Two parallel arms of 8 mm steel plate form the inner half of a wheelchair seat's scissor lift, and this cross-member holds them at the right distance near their lower pivot. The arms' inner faces are 161 mm apart; with the pivot's axis as datum, the member's centre lies 27 mm along the arm and 4 mm above its centre line, and the pivot pins' 28 mm heads stand just clear of the inner faces. The actuator's thrust enters elsewhere, so what remains is a sideways force of about 0.4 kN when the raised seat stands on a 10° side slope; the lift works outdoors, and 2,000 are needed a year.

With 0.4 kN to carry, the choice turns on welding and room rather than strength. A round tube, 18 mm outside with a 2 mm wall, has 100 mm² of section, so the push along it makes about 4 MPa. The force also racks the arms sideways, and that bends the tube. It reaches them at their middle pivot, 210 mm from the lower one; if this tube alone kept the arms square, each of its ends would take 0.4 kN × 210 mm / 2 = 42 N m, which on a section modulus of 363 mm³ is about 116 MPa. Together that is 120 MPa, about half the yield strength of mild steel S235, and the arms' other cross-members take a share, so S235 is enough.

Its centre is 27.3 mm from the pivot. Take away 14 mm for the pin's head and 9 mm for the tube, and 4.3 mm stay free between them. A round end also gives one continuous weld on each arm.

The tube is sawn to 161 mm with square ends. These butt against the plates, so the cut length itself sets the arms' distance while they are welded. It needs no holes or machining.

CAD program (CadQuery, mm):

```python
"""Inner tie. The tube's own axis is Z, and one end lies on z = 0; the pivot's axis runs parallel to it, 27.3 mm away."""

import cadquery as cq

INNER_Y = 80.5

d = 18
wall = 2
length = 2 * INNER_Y

result = cq.Workplane("XY").circle(d / 2).circle(d / 2 - wall).extrude(length)
```
